- What it does: one length of the air actuator along a digit of a rehabilitation glove. Air must lengthen it and suction shorten it.
- Datum: middle of the saddle at its rear end, on the actuator's axis.
- The next saddle is 20 mm ahead. Both are 6 mm long with an 8 mm bore that widens to 8.6 mm at both faces, and open to one side by a 6.5 mm slot.
- The cloth lies 11.5 mm below the axis and must not be rubbed.
- The actuator goes on at both ends, and all of it shares one air space.
- Pressure: -30 to +100 kPa. About 10 N of thrust is wanted at the top.
- Motion: up to 12 mm longer. On three digits it stays straight; on the thumb it also bends by 35 degrees.
- 120,000 a year.

To gain 12 mm within a 20 mm step, the wall has to unfold rather than stretch. Four folds fit in the 13.4 mm between the saddles. Their eight flanks, each about 3.8 mm deep, hold some 37 mm of wall with their round turns.

Crests of 16 to 16.5 mm and roots of 8.4 mm should push like a piston of about 11.6 mm: 106 mm2 x 0.1 N/mm2 = 10.6 N, to be tested. The crests clear the cloth by more than 3 mm.

Plasticised PVC is soft enough to fold and to squeeze through the saddle's slot. It is blow moulded in one piece with the rest of the actuator, so there is no joint to leak. The wall is 0.4 mm, and 100 kPa give about 0.1 x 8 / 0.4 = 2 MPa at a crest.

The ends are plain 8 mm lands that fill the saddles' bores at their narrowest, with 0.3 mm of play before the first fold.

The model, in OpenSCAD:

```openscad
/* Root bellows. The origin lies on the cloth, 11.5 mm below the datum; x runs along the actuator, z away from the cloth. */

$fn = 96;

PITCH = 20;
AXIS_H = 11.5;
LAND_D = 8;
FOLD_R = 0.5;
FOLD_PLAY = 0.3;
ZIGZAG = [2.3, 9.5];  // radii of its inner and outer corners
FOLDS = 4;
SKIN = 0.4;  // wall
SADDLE_L = 6;
HALF = SADDLE_L / 2;

land = (LAND_D - SKIN) / 2;
start = HALF + FOLD_PLAY;
flanks = 2 * FOLDS;

// The middle of the wall, with sharp corners, closed well below the axis
module bellows_line() {
    polygon([
        [-HALF, -AXIS_H],
        [-HALF, land],
        for (n = [0 : flanks])
            [start + n * (PITCH - 2 * start) / flanks,
             0 < n && n < flanks ? ZIGZAG[n % 2] : land],
        [PITCH + HALF, land],
        [PITCH + HALF, -AXIS_H]
    ]);
}

// All within the line once its corners are rounded by FOLD_R, grown by side
module filled(side) {
    offset(r = side - FOLD_R, $fn = 48)
        offset(r = 2 * FOLD_R, $fn = 48)
            offset(delta = -FOLD_R)
                bellows_line();
}

// The wall from saddle to saddle: x along the bellows, y out from its axis
module wall() {
    intersection() {
        difference() {
            filled(SKIN / 2);
            filled(-SKIN / 2);
        }
        square([PITCH, AXIS_H]);
    }
}

translate([0, 0, AXIS_H])
    rotate([0, 90, 0])
        rotate_extrude()
            mirror([1, -1])
                wall();
```
